This part roofs the fixed base of an outdoor measuring instrument, under a platform that turns. Take heights from the base shell's rim and positions from the centre. The shell is a 130 mm square with 27.5 mm corners and sides bowed by 1.5 mm; its wall is 2.8 mm thick and leans in by 4.1 mm over the first 48.5 mm below the rim. A chassis plate lies at -10, with 3.4 mm holes at (±46, ±14) and an open M4 hole at (45, 34). The platform's rim turns at +4. Inside it hangs a greased felt ring, 71 to 77 mm across, whose free face is at +6; the deck must run on it with light pressure and little drag. A turning drum with its cables, 69 mm across, rises through the middle. Splashing water must stay out, from -20 to 50 °C. We need 3,000 a year.

The deck is in sight and in the sun, so I mould it in coloured ASA with a 2 mm wall. Its edge follows the shell's outline and ends at +2.5, 1.5 mm under the turning rim. A lip inside the shell carries a 2 mm O-ring, squeezed to 1.6 mm against the wall.

The collar's crest is at +6.4, so it presses 0.4 mm into the felt. It is only 1.2 mm wide, to keep drag down, and 74 mm in mean diameter, the middle of the felt. Its sides have 4° of draft, and the bore is still 72 mm at its foot, clear of the drum.

Four bosses reach down to the chassis and take thread-forming screws from below, so no screw shows on top. A thin stub over the M4 hole takes the gate: the mark is out of sight, and its vestige hangs free.

The part in CadQuery (millimetres):

```python
"""Base deck. Heights count from 62 mm below the shell's rim, which is at BASE_TOP."""

import math
import cadquery as cq

PLAN = (65, 27.5, 1.5)  # base and platform
TAPPING_PILOT = 2.35
DIE_DRAFT, MOULD_DRAFT = 2, 1  # degrees, on bosses and ribs
CORD = 2
CORD_FITTED = 1.6
COLLAR_D, COLLAR_CREST, COLLAR_DRAFT = 74, 1.2, 4
BASE_TOP, BASE_KNEE, BASE_TAPER = 62, 13.5, 4.1
BASE_WALL = 2.8
DECK_TOP, DECK_WALL, DECK_PILOT, DECK_LIP = 64.5, 2, 1.2, 4
COLLAR_TOP = 68.4
TOWERS = (45, 34)
CHASSIS_Z = 49
CHASSIS_THICK = 3
DECK_SCREWS = (46, 14)
GATE_STUB_D = 2.4  # takes the deck's gate, whose vestige hangs free in a chassis screw's hole


def tan(degrees):
    return math.tan(math.radians(degrees))


def polar(radius, degrees):
    return radius * math.cos(math.radians(degrees)), radius * math.sin(math.radians(degrees))


def four(x, y):
    return [(x, y), (-x, y), (-x, -y), (x, -y)]


def plan(z, inset):
    """A square with bowed sides and round corners, drawn in by inset, at height z."""
    half, corner, bow = PLAN
    centre = half - corner - bow
    reach = (centre**2 + bow**2) / (2 * bow)
    angle = math.degrees(math.asin(centre / reach))  # half the angle of a side
    radius = corner - inset

    # where a side meets its corner, as seen from the middle
    dx, dy = polar(radius, angle)
    far = math.hypot(centre + dx, centre + dy)
    turn = math.degrees(math.atan2(centre + dy, centre + dx))

    outline = cq.Workplane("XY", origin=(0, 0, z)).moveTo(*polar(far, -turn))
    for a in (0, 90, 180, 270):
        outline = outline.threePointArc(polar(half - inset, a), polar(far, a + turn)).threePointArc(
            polar(centre * math.sqrt(2) + radius, a + 45), polar(far, a + 90 - turn)
        )
    return outline.close().val()


def stack(*levels):
    """A solid through the plan at each (height, inset)."""
    return cq.Workplane(obj=cq.Solid.makeLoft([plan(z, inset) for z, inset in levels], True))


def posts(points, diameter, draft=DIE_DRAFT):
    """Drafted bosses from the top of the chassis up to the deck's underside."""
    height = under - CHASSIS_TOP
    cone = cq.Solid.makeCone(diameter / 2, diameter / 2 + height * tan(draft), height)
    return (
        cq.Workplane("XY", origin=(0, 0, CHASSIS_TOP))
        .pushPoints(points)
        .eachpoint(lambda place: cone.moved(place), True)
    )


def collar(side):
    """The outside (1) or the bore (-1) of the collar."""
    height = COLLAR_TOP - under
    crest = (COLLAR_D + side * COLLAR_CREST) / 2
    return cq.Workplane(
        obj=cq.Solid.makeCone(crest + height * tan(side * COLLAR_DRAFT), crest, height, cq.Vector(0, 0, under))
    )


def base_inside(z):
    return BASE_WALL + BASE_TAPER * (BASE_TOP - z) / (BASE_TOP - BASE_KNEE)


CHASSIS_TOP = CHASSIS_Z + CHASSIS_THICK
DECK_CORD_Z = BASE_TOP - DECK_PILOT - CORD / 2
DECK_SEAT_IN = base_inside(DECK_CORD_Z) + CORD_FITTED

under = DECK_TOP - DECK_WALL

plate = stack((BASE_TOP, 0), (DECK_TOP, 0.1)).faces(">Z").edges().fillet(1.6)
pilot = stack(*[(z, base_inside(z) + 0.2) for z in (BASE_TOP - DECK_PILOT, BASE_TOP)])
seat = stack((BASE_TOP - DECK_LIP, DECK_SEAT_IN + 0.02), (BASE_TOP - DECK_PILOT, DECK_SEAT_IN - 0.01))  # carries the O-ring
hollow = stack((BASE_TOP - DECK_LIP, DECK_SEAT_IN + 1.4), (under, DECK_SEAT_IN + 1.5)).faces(">Z").edges().fillet(0.6)

deck = (
    plate.union(pilot)
    .union(seat)
    .cut(hollow)
    .union(collar(1))
    .cut(collar(-1))
    .union(posts(four(*DECK_SCREWS), 5.8, MOULD_DRAFT))
    .cut(posts(four(*DECK_SCREWS), TAPPING_PILOT, -0.6))
    .union(posts([(TOWERS[0], -TOWERS[1])], GATE_STUB_D, 0.6))
)

result = deck
```
